An electrical cabinet in a kitchen has a door opening 1,012 mm tall, with flanges 26 mm wide down both sides but nothing across its top and bottom, and this piece fills one of those gaps so that the door's seal has an even land all round. The flanges are 1.5 mm thick and 163 mm apart, a 2 mm end plate closes the cabinet beyond them, and the foam seal runs in a band from 15 to 25 mm inside the cabinet's outer edges. It bears only the seal's pressure, grease and steam reach it, and 120 are needed a year.

A seal leaks where its land steps, so this strip must lie flush with the flanges. I use the same 1.5 mm 304 and weld it edge to edge between them, at their full distance of 163 mm. The seal crosses both of these joints, so their beads must be ground flush on the door's side. All three welds, the one to the end plate too, must run without a gap, since they lie partly outside the seal and steam would pass through.

It is 24 mm wide. With the 2 mm end plate that makes 26 mm, so its inner edge lines up with the inner edges of the flanges and the opening is a clean rectangle. The seal's band ends 25 mm in, which leaves 1 mm of land beyond it. That is little, so the seal must be stuck on with care.

The strip stays flat, with no return bend: welded on three sides it is stiff enough for soft foam. It is a plain laser-cut rectangle.

The part in build123d (millimetres):

```python
"""Door sill."""

import math
from build123d import *

CASE_T = 1.5
CABINET = (138, 215, 1016)
CABINET_FLANGE = 26


def sin(degrees):
    return math.sin(math.radians(degrees))


def tan(degrees):
    return math.tan(math.radians(degrees))


def outline(*corners):
    """A closed sketch through corners (u, v) or (u, v, radius)."""
    points, ends = [Vector(*c[:2]) for c in corners], []
    for k, corner in enumerate(corners):
        here, radius = points[k], corner[2] if len(corner) > 2 else 0
        back, on = (points[k - 1] - here).normalized(), (points[(k + 1) % len(points)] - here).normalized()
        half = back.get_angle(on) / 2
        reach, bulge = radius / tan(half), radius / sin(half) - radius
        ends.append([here + back * reach, here + (back + on).normalized() * bulge, here + on * reach] if radius else [here])
    edges = []
    for this, following in zip(ends, ends[1:] + ends[:1]):
        if len(this) == 3:
            edges.append(Edge.make_three_point_arc(*this))
        if (following[0] - this[-1]).length > 1e-6:
            edges.append(Edge.make_line(this[-1], following[0]))
    return Face(Wire(edges))


def rect(u0, u1, v0, v1, radius=0):
    return outline((u0, v0, radius), (u1, v0, radius), (u1, v1, radius), (u0, v1, radius))


def pad(sketch, axis, start, end, mode=Mode.ADD, at=Location()):
    """Extrudes sketches along x (drawn in y, z), y (drawn in x, z) or z (drawn in x, y)."""
    low, high = sorted((start, end))
    plane = {"x": Plane.YZ.offset(low), "y": Plane.XZ.offset(-high), "z": Plane.XY.offset(low)}[axis]
    plane = Plane(at * plane.location)
    faces = sketch if isinstance(sketch, list) else [sketch]
    extrude([plane * face for face in faces], amount=high - low, dir=plane.z_dir, mode=mode)


def block(x0, x1, y0, y1, z0, z1, mode=Mode.ADD):
    pad(rect(x0, x1, y0, y1), "z", z0, z1, mode)


with BuildPart() as part:
    block(0, CASE_T, CABINET_FLANGE, CABINET[1] - CABINET_FLANGE, 0, CABINET_FLANGE - 2)

result = part.part
```
